On a drone's folding propeller, two blade eyes 22 mm across turn on posts 44 mm apart, and this part closes them in from above. It rests on the posts' tops, where each has an M4 thread, and presses a spring washer of 20 mm outside diameter on each eye; midway between the posts, 11.5 mm either side of their line, are the 7 mm heads of the screws that hold the hub to the motor, which must be reachable with this part in place. Each blade lifts 30 N centred about 190 mm outboard of its post. The yearly quantity is 1,200, used outdoors.

Lift tries to tip each blade up with 30 x 190 = 5.7 N m, and the eye then pushes up at the outer edge of its washer. Over the washer's 20 mm that is about 285 N, acting 10 mm from the screw. If the posts took none of that bending, it would run on through the plate's waist between them, 12 mm wide and 2.5 mm thick. The section modulus there is 12.5 mm³ and the stress about 228 MPa. That calls for 7075.

A flat shape needs nothing more than the laser. The outline is a 68 x 22 mm slot, which covers both eyes fully.

Two round bites narrow the middle to 12 mm. They leave the hub screws' heads open from above, so the whole propeller can come off the motor with its blades still in place.

The part in CadQuery (millimetres):

```python
"""Hub cap."""

import cadquery as cq

CLEAR = {3: 3.4, 4: 4.5}
HUB_L = 68
HUB_W = 22
PIVOT_R = 22
CAP_T = 2.5

PIVOTS = [(PIVOT_R, 0), (-PIVOT_R, 0)]

result = (
    cq.Workplane("XY")
    .slot2D(HUB_L, HUB_W)
    .extrude(CAP_T)
    .pushPoints(PIVOTS)
    .circle(CLEAR[4] / 2)
    .cutBlind(CAP_T)
    .pushPoints([(0, -24), (0, 24)])  # the waist lets a key reach the hub screws
    .circle(18)
    .cutBlind(CAP_T)
)
```
